- Job: take the first knock when a 64 g flapping model lands on its nose at 2 m/s, and cover the servo leads.
- Datum: centre line of the body frame's flat front face; y forward from that face, z up from the belly, in mm.
- The frame face is 4.8 wide, from z 4.5 to 20.4. It has an upright slot, 2.4 × 3.4 and 3 deep, at z 7. A 1.7 mm thread-forming screw comes through at z 12.5 and reaches 4 past the face.
- Two servo bases, z 4.5 to 27.5, slant forward and outward, from (±3.4, 0.6) to (±10.7, 4.0).
- Their leads cross the centre line between z 23 and 27.
- Keep the mass low. No moulds; 400 a year.

A knock on the nose should reach the frame before it reaches a servo. The guard is a rounded PA12 shell with 0.9 mm walls, whose front stands 8.5 mm ahead of the frame face and 4.5 mm ahead of the servos' foremost corners. Its rear edge follows their slant with a 0.4 mm gap.

A central rib, 4 mm wide, carries the push straight back to the frame. It stops at z 19.7, so the leads cross above it. The rib also holds the screw, in a drilled 1.35 mm pilot 5.8 mm deep. A 2 mm peg in the frame's slot stops the guard from turning about that single screw.

Powder printing gives the curved shell without a mould. The top is open, so that the powder can be cleaned out.

CAD program (CadQuery, mm):

```python
"""Nose guard. Here y runs forward from the servo arms' hubs, so the frame's front face lies at y 19; z is up from the belly."""

import cadquery as cq

RIGHT = 1
HUB_X = 17  # centre line to the middle of each servo arm's hub
AXIS_Z = 23  # above the belly
TOE = 25  # each shaft points back and outward by this angle
PILOT_D = 1.35
PILOT_DEPTH = 5.8
SERVO_W, SERVO_L = 8, 23
SERVO_DROP = 7  # from the shaft down to the middle of the case
SERVO_BASE = 23.5
WALL, PLAY, LEAD_IN = 1, 0.2, 0.3
FRAME_H = 32
STEM_Y = (16, 19)  # rear and front faces of the frame's upright, which the guard is screwed to
PEG_D = 2
PEG_L = 2.5
PEG_Z = 7
NOSE_SCREW_Z = 12.5
NOSE_Y, NOSE_R, NOSE_H, NOSE_CHIN, NOSE_WALL, NOSE_RIB = 27.5, 11, 27, 8, 0.9, 4
BATTERY = (11, 42, 15)
BATTERY_Z = 3.4
BAY_PLAY = 0.8
DECK_T = 1.2
DECK_Z = (BATTERY_Z + BATTERY[2] + BAY_PLAY, BATTERY_Z + BATTERY[2] + BAY_PLAY + DECK_T)


def servo_place(side):
    """From the hub: X to the right along the level arm, Y forward along the shaft."""
    return cq.Location((side * HUB_X, 0, AXIS_Z), (0, 0, 1), side * TOE)


def both_sides(half):
    return half + [(-x, y) for x, y in reversed(half)]


POCKET_IN = -SERVO_W / 2 - PLAY  # inboard face of the frame's pocket round the servo, from the shaft


def on_frame(x, y):
    """A place beside the right servo, in the body's plan."""
    return (servo_place(RIGHT) * cq.Location((x, y, 0))).toTuple()[0][:2]


chin = AXIS_Z - SERVO_DROP - SERVO_L / 2 - WALL
near, far = on_frame(POCKET_IN - 2 * WALL, SERVO_BASE + 2 * PLAY), on_frame(2 * SERVO_W, SERVO_BASE + 2 * PLAY)


def nose(inset):
    """The round nose, drawn in by inset at its side and chin."""
    r = NOSE_CHIN - inset
    return (
        cq.Workplane("XZ", origin=(0, NOSE_Y - NOSE_R, 0))
        .moveTo(0, chin + inset)
        .lineTo(NOSE_R - NOSE_CHIN, chin + inset)
        .tangentArcPoint((r, r))
        .lineTo(NOSE_R - inset, NOSE_H + inset)
        .lineTo(0, NOSE_H + inset)
        .close()
        .revolve(360, (0, 0), (0, 1))
    )


# only what lies ahead of the servos stays
ahead = cq.Workplane("XY").polyline(both_sides([near, far, (far[0], 2 * NOSE_Y)])).close().extrude(FRAME_H)

rib_r = NOSE_CHIN - NOSE_WALL / 2
rib_front = NOSE_Y - NOSE_WALL / 2
rib_bottom = chin + NOSE_WALL / 2
rib_top = rib_bottom + DECK_Z[0] - chin
rib = (
    cq.Workplane("YZ")
    .moveTo(STEM_Y[1], rib_bottom)
    .lineTo(rib_front - rib_r, rib_bottom)
    .tangentArcPoint((rib_r, rib_r))
    .lineTo(rib_front, rib_top)
    .lineTo(STEM_Y[1], rib_top)
    .close()
    .extrude(NOSE_RIB / 2, both=True)
)

peg = (
    cq.Workplane("XZ", origin=(0, STEM_Y[1], PEG_Z))
    .circle(PEG_D / 2)
    .extrude(PEG_L)
    .faces("<Y")
    .chamfer(LEAD_IN)
)

guard = nose(0).cut(nose(NOSE_WALL)).intersect(ahead).union(rib).union(peg)
guard = (
    guard.copyWorkplane(cq.Workplane("XZ", origin=(0, STEM_Y[1], NOSE_SCREW_Z)))
    .pushPoints([(0, 0)])
    .cskHole(PILOT_D, PILOT_D + 2 * LEAD_IN, 90, depth=PILOT_DEPTH)
)

result = guard
```
